A whistle's pitch is set by a piston that slides lengthwise over 8.4 mm. A pin through the piston's rod, hanging down from it, links it to the rest of the mechanism. Heights are in mm below the rod's axis.

- The rod is 1.96 in diameter, with a cross hole of 0.99 for the pin, which is put in from above.
- From 2.0 to 3.0, the edge of a lever bears on the pin and moves the piston.
- At 4.6, a tension spring of 0.15 wire is hooked on, and pulls the pin against the lever with up to 0.4 N. Its loop must not wander.
- From 6.0 to 7.6 there is a plate with a slot 1.6 wide along the piston's path. The pin runs in it and keeps the piston from turning.
- Below the plate, 2 mm are free.
- Make 150 a year.

Lever, spring and slot all act on one line below the rod, so one stepped pin serves all three. It is 8.6 long and turned from C45 bar in one chucking.

Only the top 2 mm, the part that sits in the rod, is 1.006 and tight in the 0.99 hole. Everything below is 0.95 or less and slips through freely, so the press is short and the thin rod isn't strained along the way.

A neck of 0.6, 2 mm high, is centred on the spring's height and keeps the loop in place. It is the weakest section: 0.4 N acts 1 mm below its upper end, which gives about 19 MPa.

The foot goes through the slot and ends level with the plate's underside, so the pin is guided over the plate's whole thickness.

The part in build123d (millimetres):

```python
"""Piston pin. Only its top is tight in the rod; the rest slips through. It stands along z, which points up, and the rod's axis lies at z = 12."""

from build123d import *

PLAY = 0.05
LEAD = 0.1
NECK_SHARE = 0.6
POST_OVER = 0.006
WHISTLE_Z = 12
PISTON_ROD = 2
PITCH_SPRING_Z = 7.4


def shape(*points):
    """A polygon that faces up."""
    face = Face(Wire.make_polygon(points))
    return face if face.normal_at().Z > 0 else Face(Wire.make_polygon(points[::-1]))


def turned(*steps, bore_d=0, lead=LEAD):
    """A body of revolution from steps (diameter, from z, to z), with a lead-in at both ends."""
    side = [point for d, low, high in steps for point in ((d / 2, low), (d / 2, high))]
    (r, low), (s, high) = side[0], side[-1]
    side = [(r - lead, low), (r, low + lead), *side[1:-1], (s, high - lead), (s - lead, high)] if lead else side
    return Solid.revolve(Plane.XZ * shape((bore_d / 2, low), *side, (bore_d / 2, high)), 360, Axis.Z)


def built(body, plus=(), less=()):
    """A piece from its main body, what stands on it and what is cut from it."""
    with BuildPart() as piece:
        add(body)
        for feature in plus:
            add(feature)
        for feature in less:
            add(feature, mode=Mode.SUBTRACT)
    return piece.part


PISTON_PIN_NECK = (NECK_SHARE, PITCH_SPRING_Z - 1, PITCH_SPRING_Z + 1)

_, low, high = PISTON_PIN_NECK
rod = WHISTLE_Z - PISTON_ROD / 2

result = built(turned((1 - PLAY, low - 2, low), PISTON_PIN_NECK, (1 - PLAY, high, rod), (1 + POST_OVER, rod, rod + PISTON_ROD)))
```
